A coloured status light on each front corner of a driverless truck needs a cover that spreads its light and survives knocks. It stands on a flat face of a 4 mm plastic body panel, over a circuit board 154 mm long, 26 mm wide and 1.6 mm thick with rounded ends. The board has six LEDs in a row, 22 mm apart, and two 3.2 mm holes, each 68 mm from its middle. Tapping screws of 2.9 x 13 mm come through panel and board from behind and must hold board and cover together. The lights are used indoors; 600 are needed a year.

Optics, hollow and screw posts in one piece call for moulding, and PC takes the knocks and comes tinted cyan. The cover is a rounded bar of 164 x 40 mm, 12 mm high, with a 3 mm wall and 3° of draft inside and out. The hollow is 158 x 34 mm at its mouth, so the board drops in with 2 mm to spare at each end.

Over each LED the top swells into a shallow dome of 13 mm radius that stands 2 mm proud and gathers the light forward.

Two posts end 1.6 mm above the rim and press the board on the panel. Their 2.5 mm holes are 8 mm deep; the screws reach 13 - 4 - 1.6 = 7.4 mm into them. PC wants about 0.85 of the screw's diameter, 0.85 x 2.9 = 2.5 mm; at 2.3 mm the posts can split. The hollow's inner edge is rounded to 1.5 mm, because PC cracks from sharp corners. The posts' roots, where the screws pull, have a radius of 0.5 mm for the same reason. The gate sits on a small land at one end, where its mark is least seen.

The part in FreeCAD (millimetres):

```python
"""Light lens."""

import math

import FreeCAD as App
import Part
from FreeCAD import Vector

SIDES = (-1, 1)
LIGHT_L = 164
LIGHT_W = 40
LIGHT_H = 12
LIGHT_SCREWS = 136
LED_PITCH = 22
LED_COUNT = 6
BOARD_T, LENS_WALL = 1.6, 3
GATE_W, GATE_H, GATE_LAND = 5, 2, 0.5  # the lens is gated on a small land at its -x end, the lower one on the truck


def slot(length, width, z):
    r = width / 2
    c = length / 2 - r
    return Part.Wire([
        Part.LineSegment(Vector(-c, -r, z), Vector(c, -r, z)).toShape(),
        Part.Arc(Vector(c, -r, z), Vector(c + r, 0, z), Vector(c, r, z)).toShape(),
        Part.LineSegment(Vector(c, r, z), Vector(-c, r, z)).toShape(),
        Part.Arc(Vector(-c, r, z), Vector(-c - r, 0, z), Vector(-c, -r, z)).toShape(),
    ])


def tapered_slot(length, width, height, taper):
    inset = 2 * height * math.tan(math.radians(taper))
    return Part.makeLoft([slot(length, width, 0), slot(length - inset, width - inset, height)], True, True)


def edges_on(part, z):
    return [e for e in part.Edges if abs(e.CenterOfMass.z - z) < 1e-3]


lens = tapered_slot(LIGHT_L, LIGHT_W, LIGHT_H, 3)
lens = lens.makeFillet(4, edges_on(lens, LIGHT_H))
gate = Part.makeBox(GATE_LAND + LENS_WALL / 2, GATE_W, GATE_H, Vector(-LIGHT_L / 2 - GATE_LAND, -GATE_W / 2, 0))
lenslets = [  # a lenslet over each LED
    Part.makeSphere(13, Vector((i - (LED_COUNT - 1) / 2) * LED_PITCH, 0, LIGHT_H - 11), Vector(0, 0, 1), 50, 90, 360)
    for i in range(LED_COUNT)
]
lens = lens.multiFuse([gate] + lenslets).removeSplitter()

pocket = tapered_slot(LIGHT_L - 2 * LENS_WALL, LIGHT_W - 2 * LENS_WALL, LIGHT_H - LENS_WALL, 3)
pocket = pocket.makeFillet(LENS_WALL / 2, edges_on(pocket, LIGHT_H - LENS_WALL))
lens = lens.cut(pocket)

ends = [Vector(s * LIGHT_SCREWS / 2, 0, BOARD_T) for s in SIDES]
posts = [Part.makeCone(2.9, 3.2, LIGHT_H - LENS_WALL - 1, p) for p in ends]
lens = lens.multiFuse(posts).removeSplitter()
lens = lens.makeFillet(0.5, [e for e in edges_on(lens, LIGHT_H - LENS_WALL) if e.isClosed()])  # the posts' roots
for p in ends:
    lens = lens.cut(Part.makeCylinder(2.5 / 2, LIGHT_H - LENS_WALL - 1, p))  # 0.85 of the screw's diameter, for PC

result = lens
Part.show(result)
```
